Two racks move in opposite directions on either side of a spindle and turn a robot's tool by means of this gear. The racks are module 1, 20 degrees, with their pitch lines 12 mm from the spindle's axis. They are 8 mm thick, from z = -1 to 7.

The spindle is 12 mm there and has a 3 x 3 x 10 key centred at z = 6. The gear is also part of the stack that a nut clamps between two bearings: it stands on a sleeve, 17.1 by 20, that ends at z = -2, and must carry a shim of 12 by 18 at z = 21.5. A bore of 28 surrounds it. It turns half a turn each way and back, up to several times a second, and passes about 2 N m. It is also all that holds the spindle's carriage along the racks: with 3 kg on the tool that is 3.6 kg, which at the drives' peak of 10 g push the gear that way with about 350 N. Play shows directly at the tool, so wear matters. We make 60 a year.

A pitch radius of 12 at module 1 means 24 teeth and 26 mm over the tips, which leaves 1 mm to the surrounding bore. The toothed part is 10 wide and overlaps the racks by 1 mm on both sides, so they wear evenly over their full thickness.

The load is modest: 2 N m on two racks is 83 N at each, and the carriage's push adds half of its 350 N at one of them. That makes 258 N, about 95 MPa at a tooth's root, where tempered 42CrMo4 bears some 200 MPa in both directions. Wear decides instead. I take 42CrMo4, hob the teeth and harden them by induction. They are 0.04 mm thin at the pitch line, so that they don't bind on both racks.

A hub of 18 mm carries on to z = 21.5. It matches the shim and makes the gear a 23.5 mm spacer in the clamped stack. The 12 mm bore is reamed, and its keyway is broached right through, 1.4 mm deep, which leaves 1.6 mm of hub over it. A 0.8 mm fillet joins hub and teeth.

The part in CadQuery (millimetres):

```python
"""Pinion. With a sleeve under it and a shim and a ring on its hub, it spaces the two bearings."""

import math
import cadquery as cq

MODULE, TEETH, BACKLASH = 1, 24, 0.04  # off the pinion and off each rack: 0.2 degrees each way at the tool
PINION_R = MODULE * TEETH / 2
SIDE_T = 14
RACK_T = 8
RACK_Z = SIDE_T / 2 - RACK_T
HIGH_BORE = 12
HIGH_Z = 25
PINION_FACE, PINION_HUB, PINION_BLEND = 10, 18, 0.8
SPACER_H = 3
SHIM_T = 0.5
KEY = 3
LEAD = 0.5  # lead-in chamfer

PINION_Z, PINION_TOP = RACK_Z - 1, HIGH_Z - SPACER_H - SHIM_T
KEYWAY_TO = HIGH_BORE / 2 + 1.4


def tooth_outline():
    """Involute teeth, one centred on +x."""
    pressure = math.radians(20)
    base, root, tip = PINION_R * math.cos(pressure), PINION_R - 1.25 * MODULE, PINION_R + MODULE

    def flank(r, middle, side):
        roll = math.acos(min(base / r, 1))
        half = (math.pi * MODULE / 2 - BACKLASH) / (2 * PINION_R) + math.tan(pressure) - pressure - math.tan(roll) + roll
        return (r * math.cos(middle + side * half), r * math.sin(middle + side * half))

    step = 2 * math.pi / TEETH
    outline = cq.Workplane("XY", origin=(0, 0, PINION_Z)).moveTo(*flank(root, 0, -1))
    for a in (k * step for k in range(TEETH)):
        outline = (
            outline.lineTo(*flank(base, a, -1))
            .threePointArc(flank(PINION_R, a, -1), flank(tip, a, -1))
            .lineTo(*flank(tip, a, 1))
            .threePointArc(flank(PINION_R, a, 1), flank(base, a, 1))
            .lineTo(*flank(root, a, 1))
            .lineTo(*flank(root, a + step, -1))
        )
    return outline.close()


pinion = (
    tooth_outline()
    .extrude(PINION_FACE)
    .faces(">Z")
    .workplane()
    .circle(PINION_HUB / 2)
    .extrude(PINION_TOP - PINION_Z - PINION_FACE)
    .edges(cq.selectors.NearestToPointSelector((0, 0, PINION_Z + PINION_FACE)))
    .fillet(PINION_BLEND)
    .faces(">Z")
    .workplane()
    .hole(HIGH_BORE)
    .edges(cq.selectors.NearestToPointSelector((0, 0, PINION_Z)))
    .chamfer(LEAD)
    .faces(">Z")
    .workplane()
    .center(KEYWAY_TO / 2, 0)
    .rect(KEYWAY_TO, KEY)
    .cutThruAll()
)

result = pinion
```
